At the foot of a rod under a drone's arm, two spray nozzles need a common holder. Origin on the rod's axis at its lower end, in mm.

- Rod: tube of 15.9 outside diameter, from above. A 2.9 screw holds it, 8 above its end and square to the line of the nozzles; the same screw also holds a hose tee against this part.
- Nozzles: M14 x 1, pointing down, 100 either side of the rod, with their shoulders 40 below the rod's end. Their stems are 18.5 long, and hoses plug into them from above, so the stems must come through.
- Knock: 50 N along the line of the nozzles at a tip, 77 below its shoulder.
- Pesticide, fertiliser, sun; light weight matters.
- 12,000 a year.

Two arms slope down from a central socket to the nozzles. Each is a channel open below, 16 mm wide with 2.6 mm walls and a 3 mm roof, which is stiff for its weight and draws straight out of the mould. PA6-GF30 stands the chemicals and takes a thread.

The worst section is beside the nozzle's boss, where the arm is about 13 mm deep. The knock gives 50 N x 93 mm = 4.7 N m there, or roughly 27 MPa. Toward the rod the arm deepens to 18 mm as the moment grows.

The bosses are 20 mm across and 15 mm high, so the 18.5 mm stems stand out above for the hoses. They are cored to 12.6 mm at most, drilled to 13 mm and then tapped M14 x 1. The socket takes 40 mm of the rod in a wall of 3.5 mm at the rod's end and 3.1 mm at the mouth, with a stop under the tube's end. A bore left as moulded would hold the rod too loosely: draft would widen it from 16.1 to 16.9 mm, so the fork could rock almost 1° each way on its one screw, which is 2 mm at the nozzles' tips. So the bore is cored 15 mm at its foot and reamed straight to 16 mm, with an end-cutting reamer that goes down to the stop. The 0.13 mm of play that remains lets the fork rock 0.2° each way, or 0.4 mm at the tips. One drilled 3.2 mm hole lets the screw through to the rod.

CAD program (CadQuery, mm):

```python
"""Nozzle fork. The rod's axis is z, which points up; the rod's lower end is at z = -152, and the nozzles lie along x."""

from math import radians, tan
import cadquery as cq

DRAFT = 1.0
FINE_DRAFT = 0.6  # long walls, cores and seats
CLEAR = {2.9: 3.2, 3: 3.4, 3.5: 3.9, 4: 4.5, 5: 5.5, 6: 6.6}
FITTING_WALL = 3
ROD_D = 15.875
ROD_BOTTOM = -152
ROD_SCREWS_Z = (-30, -144)
FORK_TOP, FORK_SPAN, FORK_TIP, FORK_BOSS = -112, 200, -192, 15
Z = cq.Vector(0, 0, 1)


def slope(angle):
    return tan(radians(angle))


def peg(d, at, way, length, draft):
    """A round peg from a point; with draft it narrows as it goes, with a negative draft it widens."""
    return cq.Workplane(obj=cq.Solid.makeCone(d / 2, d / 2 - length * slope(draft), length, cq.Vector(*at), way))


SOCKET_R = ROD_D / 2 + FITTING_WALL
ROD_BORE = 16
FORK_UNDER = [(0, -161), (14, -161), (55, -170), (FORK_SPAN / 2 - 12, -184), (FORK_SPAN / 2 - 11, FORK_TIP)]
FORK_OVER = [(FORK_SPAN / 2, -177.5), (58, -156), (14, -143), (0, -143)]
FORK_HALF = 8
NOZZLE_D = 14


def fork_channel():
    half, tip = FORK_HALF - 2.6, FORK_SPAN / 2
    x0, x1 = 10.4, tip - 6
    ceiling = (
        cq.Workplane("XZ")
        .polyline([(0, -200), (tip, -200), *((x, z - 3) for x, z in FORK_OVER)])
        .close()
        .extrude(20, both=True)
    )
    floor = cq.Sketch().rect(x1 - x0, 2 * half).vertices().fillet(1)
    return (
        cq.Workplane("XY", origin=((x0 + x1) / 2, 0, FORK_TIP))
        .placeSketch(floor)
        .extrude(50, taper=DRAFT)
        .intersect(ceiling)
        .cut(peg(NOZZLE_D + 5, (tip, 0, FORK_TIP), Z, 30, -DRAFT))
    )


def fork_moulding():
    """Two channel arms, open below, on a socket for the rod."""
    tip = FORK_SPAN / 2
    side = [*FORK_UNDER[1:], (tip, FORK_TIP), *FORK_OVER[:-1]]
    walls = (
        cq.Workplane("XY", origin=(0, 0, FORK_TIP))
        .rect(2 * (tip + 2), 2 * FORK_HALF)
        .extrude(60, taper=DRAFT)
    )
    body = (
        cq.Workplane("XZ")
        .polyline([*side, *((-x, z) for x, z in reversed(side))])
        .close()
        .extrude(20, both=True)
        .intersect(walls)
    )
    foot = FORK_UNDER[0][1]
    body = body.union(peg(2 * SOCKET_R + 1.4, (0, 0, foot), Z, FORK_TOP - foot, FINE_DRAFT))
    for x in (tip, -tip):
        body = body.union(peg(NOZZLE_D + 6, (x, 0, FORK_TIP), Z, FORK_BOSS, DRAFT))
    channel = fork_channel()
    return (
        body.cut(channel)
        .cut(channel.mirror("YZ"))
        .cut(peg(ROD_D - 3, (0, 0, ROD_BOTTOM), -Z, 10, -10))
    )


def make_fork():
    rod = cq.Workplane("XY", origin=(0, 0, ROD_BOTTOM)).circle(ROD_BORE / 2).extrude(50)
    nozzles = (
        cq.Workplane("XY", origin=(0, 0, FORK_TIP))
        .pushPoints([(FORK_SPAN / 2, 0), (-FORK_SPAN / 2, 0)])
        .circle(NOZZLE_D / 2)
        .extrude(25)
    )
    screw = cq.Workplane("XZ", origin=(0, -5, ROD_SCREWS_Z[1])).circle(CLEAR[2.9] / 2).extrude(10)
    return fork_moulding().cut(rod).cut(nozzles).cut(screw)


result = make_fork()
```
